This part closes four jaws at once by turning 17.4° clockwise about their common axis, between plates 6.1 mm apart. Take that axis as datum, x rearward and y up. A 7.97 mm drive pin at (39.5, 13.5) pulls it down with up to 5.8 kN. A fixed seat of 25 mm radius, from −100° to −39°, supports it. Four swivelling shoes, 10.97 mm across and 6 mm thick, sit in it at radius 14.5 mm, at 71.6° and every 90° from there; each pushes a jaw's tail with 4.4 kN. The jaws' 9.93 mm hubs stand still at radius 8.5 mm, at 35° and every 90°. A fixed cover's underside runs from (16.5, 22.7) to (43, 21) and on to (48.5, 18.5), with a 2 mm oil hole at x = 44.4, and a link eye of 8 mm radius works 15.5 mm from the pin. All angles are at rest. The joint is oiled daily, and 1,000 are made a year.

Everything acts in one plane, so the ring is a 6 mm plate of 42CrMo4, with 0.1 mm of side play. The outline is cut by laser from thicker plate and the window milled. After hardening to 50 HRC, both faces are ground to 6 mm, the pockets and eye are ground and the journal is skimmed by wire.

The pockets are 11 mm, open inward so that the jaw tails can reach the shoes. At least 4 mm of rim remains behind them. Between the pockets, curved slots 10.3 mm wide let the ring turn past the fixed hubs.

The rim has a radius of 24 mm, and swells to 24.985 mm only on the side that runs in the seat. That journal is longer than the seat, so it covers it at both ends of the turn.

The arm tapers to a 7 mm radius round the 8 mm eye, which clears the link by 0.5 mm and stays under the cover. A 1.5 mm hole feeds oil to the eye.

The part in FreeCAD (millimetres):

```python
"""Drive ring."""

import FreeCAD as App
import Part
from FreeCAD import Vector
import math

LINK_T = 6
IRIS = Vector(-80.5, 66)
DRIVE_PIN = Vector(-41, 79.5)
HEAD_R = 24
SADDLE_R = 25
JAWS = 4
PIVOT_R = 8.5
IRIS_PLAY = 0.03
IRIS_TILT = 35  # the ring's pockets lie where it bends least
JAW_OPEN, JAW_SWING = 30.6, 30.4  # from open, the swing at which the tips would meet, and the swing that the stroke gives
SEAT_D = 10
TIP_ANGLE = 210
TAIL_TOP = 1
TAIL_W = 5
TAIL_MID = TAIL_TOP - TAIL_W / 2
SHOE_D = 11
SHOE_R = 14.5
RING_R, BELLY = SADDLE_R - IRIS_PLAY / 2, Vector(7, -7)  # the rim swells this way to its journal
RING_BORE, HUB_PLAY, RING_OVERRUN, HORN_R = 21, 0.15, 1, 0.3
ARM_R, ARM_BASE, ARM_BASE_R, ARM_ROOT_R = 7, Vector(6, 4.2), 19, 8
DRIVE_PIN_D = 8
OIL_WAY_D, OIL_WAY_ANGLE = 1.5, 45  # into the arm's eye; its mouth lies under the oil hole in the fixed cover


def polar(length, angle):
    return Vector(length * math.cos(math.radians(angle)), length * math.sin(math.radians(angle)), 0)


def heading(way):
    return math.degrees(math.atan2(way.y, way.x))


def iris_axis(swing):
    """As a jaw sees it, with the jaws swung so far from open."""
    return polar(PIVOT_R, TIP_ANGLE + JAW_OPEN - swing)


def shoe_place(swing):
    """Where a shoe stands on its jaw's tail."""
    axis = iris_axis(swing)
    return Vector(axis.x + math.sqrt(SHOE_R**2 - (axis.y - TAIL_MID) ** 2), TAIL_MID, 0)


def shoe_angle(swing):
    """About the iris axis, from a jaw's pivot to its shoe."""
    axis = iris_axis(swing)
    return heading(shoe_place(swing) - axis) - heading(Vector() - axis)


RING_TURN = shoe_angle(JAW_SWING) - shoe_angle(0)
POCKET_ANGLE = IRIS_TILT - shoe_angle(0)


def prism(curves):
    wire = Part.Wire([curve.toShape() for curve in curves])
    return Part.Face(wire).extrude(Vector(0, 0, LINK_T))


def upright_edges(shape):
    return [e for e in shape.Edges if abs(e.CenterOfMass.z - LINK_T / 2) < 1e-4]


def strap(a, radius_a, b, radius_b):
    """Two eyes and the tangents between them."""
    way, spread = heading(b - a), math.degrees(math.acos((radius_a - radius_b) / (b - a).Length))
    a_left, a_right = a + polar(radius_a, way + spread), a + polar(radius_a, way - spread)
    b_left, b_right = b + polar(radius_b, way + spread), b + polar(radius_b, way - spread)
    return prism([
        Part.Arc(a_left, a - polar(radius_a, way), a_right),
        Part.LineSegment(a_right, b_right),
        Part.Arc(b_right, b + polar(radius_b, way), b_left),
        Part.LineSegment(b_left, a_left),
    ])


def oil_way(angle):
    """Out of an eye at the origin, halfway through a link's thickness."""
    return Part.makeCylinder(OIL_WAY_D / 2, 2 * ARM_R, Vector(0, 0, LINK_T / 2), polar(1, angle))


def ring_outline(journal_r):
    shape = strap(Vector(), HEAD_R, BELLY, HEAD_R)
    shape = shape.common(Part.makeCylinder(journal_r, LINK_T))
    shape = shape.fuse(strap(ARM_BASE, ARM_BASE_R, DRIVE_PIN - IRIS, ARM_R)).removeSplitter()
    near = Vector(HEAD_R / 2, -HEAD_R / 2, LINK_T / 2)
    root = min(upright_edges(shape), key=lambda e: (e.CenterOfMass - near).Length)
    return shape.makeFillet(ARM_ROOT_R, [root])


def ring_window(stock=0):
    """It clears the jaws' hubs as the ring turns, and has a pocket for each shoe; the stock lies in the pockets."""
    axis = Vector(0, 0, 1)
    # the bore's seam lies within a slot
    bore = Part.makeCylinder(RING_BORE / 2, LINK_T).rotated(Vector(), axis, IRIS_TILT)

    start, end = IRIS_TILT, IRIS_TILT + RING_TURN + RING_OVERRUN
    middle = (start + end) / 2
    slot_r = SEAT_D / 2 + HUB_PLAY
    outer, inner = PIVOT_R + slot_r, PIVOT_R - slot_r
    slot = prism([
        Part.Arc(polar(outer, start), polar(outer, middle), polar(outer, end)),
        Part.Arc(polar(outer, end), polar(PIVOT_R, end) + polar(slot_r, end + 90), polar(inner, end)),
        Part.Arc(polar(inner, end), polar(inner, middle), polar(inner, start)),
        Part.Arc(polar(inner, start), polar(PIVOT_R, start) + polar(slot_r, start - 90), polar(outer, start)),
    ])
    pocket = Part.makeCylinder(SHOE_D / 2 - stock, LINK_T, Vector(-SHOE_R, 0, 0))

    cutters = []
    for i in range(JAWS):
        turn = i * 360 / JAWS
        cutters.append(slot.rotated(Vector(), axis, turn))
        cutters.append(pocket.rotated(Vector(), axis, POCKET_ANGLE + turn))
    shape = bore.multiFuse(cutters).removeSplitter()

    horns = [e for e in upright_edges(shape)
             if abs(math.hypot(e.CenterOfMass.x, e.CenterOfMass.y) - RING_BORE / 2) < 1e-3]
    return shape.makeFillet(HORN_R + stock / 2, horns)


pin = DRIVE_PIN - IRIS
part = ring_outline(RING_R)
part = part.cut(ring_window())
part = part.cut(Part.makeCylinder(DRIVE_PIN_D / 2, LINK_T, pin))
part = part.cut(oil_way(OIL_WAY_ANGLE).translated(pin))

result = part.removeSplitter()
Part.show(result)
```
